A 750 W servo motor needs its shaft, for 8.36 N m peak, 6000 rpm and 392 N sideways at the middle of the output end. Positions are in mm rearward from the mounting face. The output end, 19 h6, starts at −35 and takes a 6 × 6 × 25 key and an M5 thread 10 deep. A sleeve of 19.98 bore, pressed on, lies from −3.7 to 3 and holds a bearing of 20 bore against a stop at 15. The rotor core, bore 22 with a flat 10.1 from the axis, lies from 16 to 51, with a 2.5 disc of like bore behind it; both are bonded. A second bearing, bore 15, lies from 57 to 68. Behind it an encoder hub of 10 bore is pressed on and held by an M3 screw; the hub's floor is at 74.8. Yearly need: 100,000.

The parts go on from both ends, so the diameters fall away from a 24.5 mm collar between 15 and 16. One side of it stops the front bearing, the other the core.

I turn the shaft from C45 bar and grind the seats between centres. So the sinks in its ends are 60° cones, 8 mm wide at the M5 thread and 5.3 mm at the M3; in a 90° cone a 60° centre would bear only on the edge of the thread. Of the threads, 10 and 7 deep, 6.7 and 4.6 mm stay full, more than a diameter each. Strength is not the limit: 9.4 N m of bending at the 19.6 mm relief beside the collar gives 13 MPa. The bearings and the 19 mm output end set the diameters.

- Bearing seats are 20.01 and 15.01, for a light press; the hub's stub is 10.02.
- The core's seat is 21.96, which leaves room for adhesive. A flat 10.08 from the axis sets the core's angle.
- Each ground seat ends in a relief 1.1 wide and 0.2 deep, so the wheel runs out and the rings reach their shoulders.
- The keyway is 3.5 deep. At 8.36 N m the key presses on the hub with 880/(19 × 2.5) = 19 MPa.
- The shaft ends at 74.4, 0.4 short of the hub's floor.

The model, in FreeCAD:

```python
"""Shaft."""

import math
import FreeCAD as App
import Part
from FreeCAD import Vector

PILOT_H = 3
SHAFT_D, SHAFT_OUT = 18.99, 35
KEY_W, KEY_L, KEY_DEPTH, KEY_Z = 6, 25, 3.5, -19.5
END_THREAD, END_THREAD_DEPTH, END_SINK = 5, 10, 8
HUB_SINK, SINK_DEEP = 5.3, math.sqrt(3) / 2  # both sinks are 60 degree cones, for the grinder's centres: depth over width
TAP = {2.5: (2.05, 0.45), 3: (2.5, 0.5), 4: (3.3, 0.7), 5: (4.2, 0.8)}
LEAD_IN = 0.5
SLEEVE_Z = -PILOT_H - 0.7
FRONT_BORE = 20
FRONT_W = 12
FRONT_Z = 3
REAR_BORE = 15
REAR_W = 11
REAR_Z = 57
SEAT_OVER = 0.01  # bearing journals are k5
SHEET = 0.35
SHEETS = 100
STACK_Z = 16
STACK = SHEET * SHEETS
STACK_END = STACK_Z + STACK
CORE_SEAT = 22
CORE_FLAT = 10.1
CORE_PLAY = 0.04
COLLAR_D = 24.5
NECK_D = 20
DISC_T = 2.5
CORE_END = STACK_END + DISC_T + LEAD_IN
STUB_D, STUB_OVER, SHAFT_END = 10, 0.02, 74.4  # the encoder's hub is pressed on
RELIEF_W, RELIEF_DEEP = 1.1, 0.2  # grinding and turning reliefs


def lathe_profile(*points):
    """A closed outline of (radius, z) points, to revolve about the shaft."""
    corners = [Vector(r, 0, z) for r, z in points]
    return Part.Face(Part.makePolygon(corners + corners[:1]))


def tapped_hole(d, tapped, drilled):
    """A thread that runs down from z = 0, with its tap drill's point below it."""
    r = TAP[d][0] / 2
    profile = lathe_profile((0, 0), (d / 2, 0), (d / 2, -tapped), (r, -tapped), (r, -drilled), (0, -drilled - r * math.tan(math.radians(20))))
    return profile.revolve(Vector(0, 0, 0), Vector(0, 0, 1), 360)


END_HOLE = (END_THREAD, END_THREAD_DEPTH, 13)
HUB_HOLE = (3, 7, 9)


def shaft_steps():
    """The shaft from front to rear: (diameter, from, to, chamfer at the open end)."""
    collar, rear = FRONT_Z + FRONT_W, REAR_Z + REAR_W - 0.3
    return [(SHAFT_D, -SHAFT_OUT, SLEEVE_Z + 0.2, 0.8), (FRONT_BORE + SEAT_OVER, SLEEVE_Z + 0.2, collar, 0.4), (COLLAR_D, collar, STACK_Z, 0), (CORE_SEAT - CORE_PLAY, STACK_Z, CORE_END, LEAD_IN),
            (NECK_D, CORE_END, REAR_Z, 0.4), (REAR_BORE + SEAT_OVER, REAR_Z, rear, LEAD_IN), (STUB_D + STUB_OVER, rear, SHAFT_END, LEAD_IN)]


def shaft_outline():
    """Radius and z round the shaft, with a relief at the foot of each ground seat."""
    points = []
    for d, start, end, edge in shaft_steps():
        r, under = d / 2, d / 2 - RELIEF_DEEP
        if d == COLLAR_D:
            points += [(r, start), (r, end)]
        elif start < STACK_Z:
            points += [(r - edge, start), (r, start + edge), (r, end - RELIEF_W), (under, end - RELIEF_W), (under, end)]
        else:
            points += [(under, start), (under, start + RELIEF_W), (r, start + RELIEF_W), (r, end - edge), (r - edge, end)]
    return points


shaft = lathe_profile((0, -SHAFT_OUT), *shaft_outline(), (0, SHAFT_END)).revolve(Vector(0, 0, 0), Vector(0, 0, 1), 360)

front = App.Placement(Vector(0, 0, -SHAFT_OUT), App.Rotation(Vector(1, 0, 0), 180))
rear = App.Placement(Vector(0, 0, SHAFT_END), App.Rotation())
for place, hole, sink in [(front, END_HOLE, END_SINK), (rear, HUB_HOLE, HUB_SINK)]:
    depth = sink * SINK_DEEP
    cone = Part.makeCone(0, sink / 2, depth, Vector(0, 0, -depth))
    shaft = shaft.cut(tapped_hole(*hole).transformed(place.toMatrix()))
    shaft = shaft.cut(cone.transformed(place.toMatrix()))

key_x, key_r = SHAFT_D / 2 - KEY_DEPTH, KEY_W / 2
low, high = KEY_Z - KEY_L / 2, KEY_Z + KEY_L / 2
a, b = Vector(key_x, -key_r, low + key_r), Vector(key_x, key_r, low + key_r)
c, d = Vector(key_x, key_r, high - key_r), Vector(key_x, -key_r, high - key_r)
keyway = Part.Wire([
    Part.Arc(a, Vector(key_x, 0, low), b).toShape(),
    Part.LineSegment(b, c).toShape(),
    Part.Arc(c, Vector(key_x, 0, high), d).toShape(),
    Part.LineSegment(d, a).toShape(),
])
shaft = shaft.cut(Part.Face(keyway).extrude(Vector(KEY_W, 0, 0)))

# Flat that keys the rotor core and the inertia disc
flat = Part.makeBox(3, COLLAR_D, CORE_END - STACK_Z, Vector(CORE_FLAT - CORE_PLAY / 2, -COLLAR_D / 2, STACK_Z))
shaft = shaft.cut(flat)

result = shaft.removeSplitter()
Part.show(result)
```
